Each rotor of a small drone turns on a shaft in two ball bearings of 3 mm bore and 2.5 mm width; with the lower one's underside as zero, the upper one starts at 8.7 mm. Between them sits a plastic gear with a 3.0 mm bore, its hub reaching from 3.35 to 8.55 mm, and above them the rotor's hub has a 2.22 mm square socket from 12.6 to 16.4 mm, under a plate through which an M1.2 screw reaches 2.1 mm down. The shaft carries 5.5 N mm at 8,200 rpm and 0.7 N of upward pull, must let the hub be lifted off by hand, may reach 1 mm below zero, and is needed 400,000 times a year.

At 400,000 a year, heading from wire forms collar and square with hardly any waste; turning would cut both from thicker bar. C10C steel heads well, and the loads are small.

The shaft is 16.8 mm long, from -0.4 to 16.4 mm. Its journals are ground to 2.99 mm, to slip through the bearings. A collar 4 mm across and 0.7 mm high stops the gear as it is pressed on, and leaves 0.15 mm to the lower bearing. Above it the shaft is knurled to 3.04 mm, which grips the gear's bore in torque and pull.

The top 4 mm is a square of 2.1 mm with corners rounded to 2.7 mm. It drives the hub with 0.06 mm of play a side, so the hub lifts off. The M1.2 thread is 2.8 mm deep, more than the screw needs, and leaves 0.45 mm of wall at the flats. Both ends are chamfered by 0.15 mm.

The model, in FreeCAD:

```python
"""Rotor shaft, upright, with z = 0 at its foot: 0.4 mm below the lower bearing's underside.

POD_TOP and the constants that end in _Z are levels over another zero, 16.2 mm below that underside.
"""

import FreeCAD as App
import Part
from FreeCAD import Vector

TIGHT = 0.04  # interference of a press fit in plastic
POD_TOP = 28.4
BEARING_WIDE = 2.5
LOWER_BEARING_Z = 16.2
END_PLAY = 0.15
SHAFT_D, SHAFT_Z, SHAFT_CHAMFER = 3, 15.8, 0.15
JOURNAL_D, KNURL_D, KNURL = SHAFT_D - 0.01, SHAFT_D + TIGHT, (4.3, 8.3)  # ground to slip through the bearings; the knurl for the gear runs from the collar up to 8.3 from the foot, and the 4.3 is not used
STOP_D, STOP_HIGH, STOP_Z = 4, 0.7, LOWER_BEARING_Z + BEARING_WIDE + END_PLAY  # collar under the gear, which bears on the lower inner ring
SQUARE, SQUARE_D, SQUARE_L = 2.1, 2.7, 4  # drives the hub: across its flats and corners, length
HUB_THREAD = 1.2
HUB_PITCH = 0.25
THREAD_DEEP = 2.8
HUB_Z = POD_TOP + 0.4
HUB_BASE = 1.3
HUB_GAP = 2.5
SHAFT_L = HUB_Z + HUB_BASE + HUB_GAP - SHAFT_Z


def rounds(places, *steps):
    """Round bosses or holes through steps (level, diameter), one at each place."""
    points = [Vector(0, 0, steps[0][0])]
    points += [Vector(d / 2, 0, z) for z, d in steps]
    points += [Vector(0, 0, steps[-1][0]), points[0]]
    one = Part.Face(Part.makePolygon(points)).revolve(Vector(0, 0, 0), Vector(0, 0, 1), 360)
    return [one.translated(Vector(*place)) for place in places]


neck, stop = SHAFT_L - SQUARE_L, STOP_Z - SHAFT_Z
shaft = rounds([(0, 0, 0)], (0, JOURNAL_D - 2 * SHAFT_CHAMFER), (SHAFT_CHAMFER, JOURNAL_D), (stop, JOURNAL_D), (stop, STOP_D), (stop + STOP_HIGH, STOP_D), (stop + STOP_HIGH, KNURL_D),
               (KNURL[1], KNURL_D), (KNURL[1], JOURNAL_D), (neck - 0.3, JOURNAL_D), (neck, SQUARE_D), (SHAFT_L - SHAFT_CHAMFER, SQUARE_D), (SHAFT_L, SQUARE_D - 2 * SHAFT_CHAMFER))[0]

around = Part.makeCylinder(SHAFT_D, SQUARE_L, Vector(0, 0, neck))
square = Part.makeBox(SQUARE, SQUARE, SQUARE_L, Vector(-SQUARE / 2, -SQUARE / 2, neck))
shaft = shaft.cut(around.cut(square))

down = Vector(0, 0, -1)
top = Vector(0, 0, SHAFT_L)
shaft = shaft.cut(Part.makeCylinder(HUB_THREAD / 2, THREAD_DEEP, top, down))
shaft = shaft.cut(Part.makeCylinder((HUB_THREAD - HUB_PITCH) / 2, THREAD_DEEP + 2 * HUB_PITCH, top, down))

result = shaft
Part.show(result)
```
